To keep rotor buzz out of the picture, a drone's camera and its mount, 20 g together, hang from rubber dampers. This part joins the mount to the dampers.

Datum: the centre of the damper pattern; x rearward, y sideways.
- Four dampers at (±14.4, ±5.5). Each has a neck 3 mm in diameter with a groove 1.2 mm wide, and is pulled through from above.
- The mount has two upright cheeks. Their inner faces are at y ±15.9 and their outer faces at y ±17, each with a slot of 8.15 × 1.35 mm at x 1. Round each inner face a rim reaches in to y ±14.3; between its sides, x −5.1 to 6.8 is free.
- The camera's flat cable, 6 mm wide, and three servo wires pass up through the middle and must move freely. The cable lies at y −5.9 to 0.1, the wires near y 3.
- The well around it runs from x −18.6 to 19 and is ±10.2 mm wide, but ±17.8 mm between x −8 and 13.6. The part must swing without touching.
- Allow 1 N in a hard landing.
- Volume: 80,000 a year.

The dampers' grooves ask for 1.2 mm, and at 1 N nothing asks for more, so this is a flat ABS moulding of that thickness, lying wholly in one half of the mould.

The main field is 35.6 × 18 mm. That leaves 1.2 mm to the well at the sides and at least 0.8 mm at the ends for swinging. The four damper holes are 3.1 mm, so the necks sit without being squeezed.

At x 1 the plate widens to a cross. Its shoulders stop 0.05 mm short of the cheeks' inner faces, and tongues 8 mm wide go on through the slots to y ±17. Once the two cheeks are screwed together the plate can't leave, and it needs no fastener of its own.

A 14 × 14 mm opening in the middle passes cable and wires with room to bend fore and aft. Sideways the flat cable sets its size, as it lies off the middle: an opening 12 mm wide has its edge at y −6, only 0.1 mm from the cable, which then rubs there. 14 mm leaves the cable 1.1 mm, more than the 0.8 mm that the tongues can swing before they meet the well, and the 2 mm strips left beside the opening see about 7 MPa at 1 N, from bending and from the twist of the tongues' load further out, which is little for ABS. The opening stays at least 4.8 mm from the damper holes.

The part in OpenSCAD (millimetres):

```openscad
// Damper plate. The centre of the damper pattern lies at x = -55, y = 0; the underside is at z = 0.

$fn = 96;

WALL = 1.1;
SIDES = [-1, 1];
CHEEK_Y = 17;
PLATE_T = 1.2;
TENON_X = -54;
TENON_L = 8;
DAMPER_X = [-69.4, -40.6];
DAMPERS = [for (x = DAMPER_X, s = SIDES) [x, s * 5.5]];
DAMPER_NECK = 3;

inner = CHEEK_Y - WALL - 0.05;

module rounded_rectangle(size, r) {
    offset(r = r)
        square([size[0] - 2 * r, size[1] - 2 * r], center = true);
}

module plate() {
    linear_extrude(height = PLATE_T)
        difference() {
            union() {
                translate([(DAMPER_X[0] + DAMPER_X[1]) / 2, 0])
                    rounded_rectangle([35.6, 18], 3);
                translate([TENON_X, 0]) {
                    square([TENON_L + 2.6, 2 * inner], center = true);
                    square([TENON_L, 2 * CHEEK_Y], center = true);
                }
            }
            translate([TENON_X, 0])
                rounded_rectangle([14, 14], 2);  // leaves the flat cable 1.1 at its side
            for (p = DAMPERS)
                translate(p)
                    circle(r = DAMPER_NECK / 2 + 0.05);
        }
}

plate();
```
